A drone's battery pack slides into its body from the tail. This part is the pack's cover; a separate floor carries the cell.

Datum: the underside of the floor, at its front edge; y rearward, z up.

- Floor: 30.4 x 77 mm, top at z 1.0.
- The body's opening is 30.8 mm wide with its ceiling at z 16.2, up to y 69. Behind that the pack is free and is pinched, top and bottom, to release it.
- Cell: 27 mm wide, y 9.7 to 61.7, top at z 13.6; it may swell by 1.3 mm.
- Power socket in front: 10.2 mm wide, z 1 to 6.2.
- Charger board: 20 mm wide, y 70 to 71.6, z 3 to 13.6. Its USB-C socket, 8.9 x 3.2 mm, is centred at z 5.6 and ends at the tail. The board must not move when a lead is pushed in or pulled out.
- The floor's release tongue, 14 mm wide, lifts at the tail and must be stopped at z 2.9.
- 60,000 a year.

The pouch cell needs a stiff shell with room to grow. An ABS box, open below, comes out of a two-plate mould. Its rim can be welded to a floor of the same plastic, so no screws take up width. In ultrasonic welding a flat rim would spread the vibration over its whole 1.1 mm and melt unevenly, so a ridge runs round it between the notches, 0.3 mm high and 0.65 mm wide at its root, whose 0.05 mm tip melts first. The rim itself stays 0.1 mm above the floor. The ridge's section of 0.105 mm² makes a film of 0.1 mm across the rim, which fills that gap and leaves the top of the box at its height.

With 1.1 mm walls and its top at z 16, the box passes under the ceiling with 0.2 mm to spare and leaves 1.3 mm above the cell. The upper edges are rounded by 1.5 mm, which helps it into the opening.

A USB lead pushes and pulls on a thin board, so a pair of 1 mm ribs stands before and behind each side of it, with 0.15 mm of play at their lower ends and, through their draft, 0.05 mm at the board's top. They pass the force into the side walls and the roof. The board is also glued to the box, because the play would let it shift and nothing else keeps it from dropping 2 mm to the floor.

Notches in the end walls let out the power socket and the USB socket. A 14.8 mm wide notch under the USB socket gives the tongue its travel, and its upper edge at z 2.9 is the stop. Three ribs, 0.6 mm high, give the thumb a grip on the part that stays outside.

The part in CadQuery (millimetres):

```python
"""Battery case. The brief's datum lies at y = -21, z = 16.8 here."""

import math
import cadquery as cq

WALL = 1.1
PACK, PACK_Z, PACK_TOP, PACK_WALL = (-15.2, 15.2, -21, 56, 2), 16.8, 32.8, 1  # its tail stands 8 out of the body, to be pinched
GRIP_RIBS, GRIP_RIB = (50, 52, 54), (1, 0.6)  # y, on the tail's top; width and height
CHARGER = (10, 49, 50.6)  # half width, y from and to
LATCH_W = 14
LATCH_STOP = 19.7
RIM_Z, WELD_RIDGE = PACK_Z + PACK_WALL + 0.1, (0.65, 0.3)  # the rim leaves 0.1 above the floor for the melt; the ridge's width at its root, and its height
XT30, USB_Z = (10.2, 5.2, 5), 22.4  # width, height and pin pitch of the XT30 standard; height of the USB-C socket


def tan(angle):
    return math.tan(math.radians(angle))


def inset(plan, by):
    """An oblong plan of (x0, x1, y0, y1, corner radius), moved inward."""
    x0, x1, y0, y1, radius = plan
    return x0 + by, x1 - by, y0 + by, y1 - by, radius and max(radius - by, 0.2)


def outline(plan, z):
    """The sketch of an oblong plan at the height z."""
    x0, x1, y0, y1, radius = plan
    sketch = cq.Sketch().rect(x1 - x0, y1 - y0)
    if radius:
        sketch = sketch.vertices().fillet(radius)
    return sketch.moved(cq.Location(cq.Vector((x0 + x1) / 2, (y0 + y1) / 2, z)))


def prism(plan, z0, z1, draft):
    """The plan, true at z0, drawn to z1 and narrowing by the draft."""
    end = inset(plan, abs(z1 - z0) * tan(draft))
    return cq.Workplane("XY").placeSketch(outline(plan, z0), outline(end, z1)).loft(ruled=True)


def slab(x0, x1, y0, y1, z0, z1):
    return cq.Workplane("XY").box(x1 - x0, y1 - y0, z1 - z0, centered=False).translate((x0, y0, z0))


def pack_hull(w):
    box = prism(inset(PACK, w), PACK_Z + PACK_WALL - w, PACK_TOP - w, 0.6)
    return box.faces(">Z").edges().fillet(1.5 - w)


def pack_notches():
    """For the XT30 socket in front, and for the USB-C socket and the latch behind."""
    return [
        slab(-XT30[0] / 2 - 0.05, XT30[0] / 2 + 0.05, PACK[2] - 1, PACK[2] + 2, PACK_Z, PACK_Z + PACK_WALL + XT30[1] + 0.05),
        slab(-4.55, 4.55, PACK[3] - 2, PACK[3] + 1, PACK_Z, USB_Z + 1.65),
        slab(-LATCH_W / 2 - 0.4, LATCH_W / 2 + 0.4, PACK[3] - 2, PACK[3] + 1, PACK_Z, LATCH_STOP),
    ]


def weld_ridge():
    """It runs round the middle of the rim, and reaches 0.2 into the floor's place until it melts."""
    wide, high = WELD_RIDGE
    outer = prism(inset(PACK, (WALL - wide) / 2), RIM_Z, RIM_Z - high, 45)
    inner = prism(inset(PACK, (WALL + wide) / 2), RIM_Z, RIM_Z - high, -45)
    return outer.cut(inner)


def grip_ribs(half, z):
    """Across the pack's tail, standing up from the height z."""
    wide, high = GRIP_RIB
    return [prism((-half, half, y - wide * 0.7, y + wide * 0.7, 0.6), z - 0.2, z + high, 15) for y in GRIP_RIBS]


case = pack_hull(0)
for rib in grip_ribs(PACK[1] - 3, PACK_TOP):
    case = case.union(rib)

# The rim, and the ridge for the ultrasonic weld, which the notches then interrupt
case = case.cut(slab(-20, 20, -30, 60, PACK_Z, RIM_Z)).union(weld_ridge())
case = case.cut(pack_hull(WALL))
for notch in pack_notches():
    case = case.cut(notch)

# Ribs before and behind the charger, which take the push of a USB plug
half, y0, y1 = CHARGER
for y in (y0 - PACK_WALL - 0.15, y1 + 0.15):
    rib = prism((half - 1.6, PACK[1], y, y + PACK_WALL, 0), USB_Z - 3, PACK_TOP, -0.5).intersect(pack_hull(WALL / 2))
    case = case.union(rib).union(rib.mirror("YZ"))

result = case
```
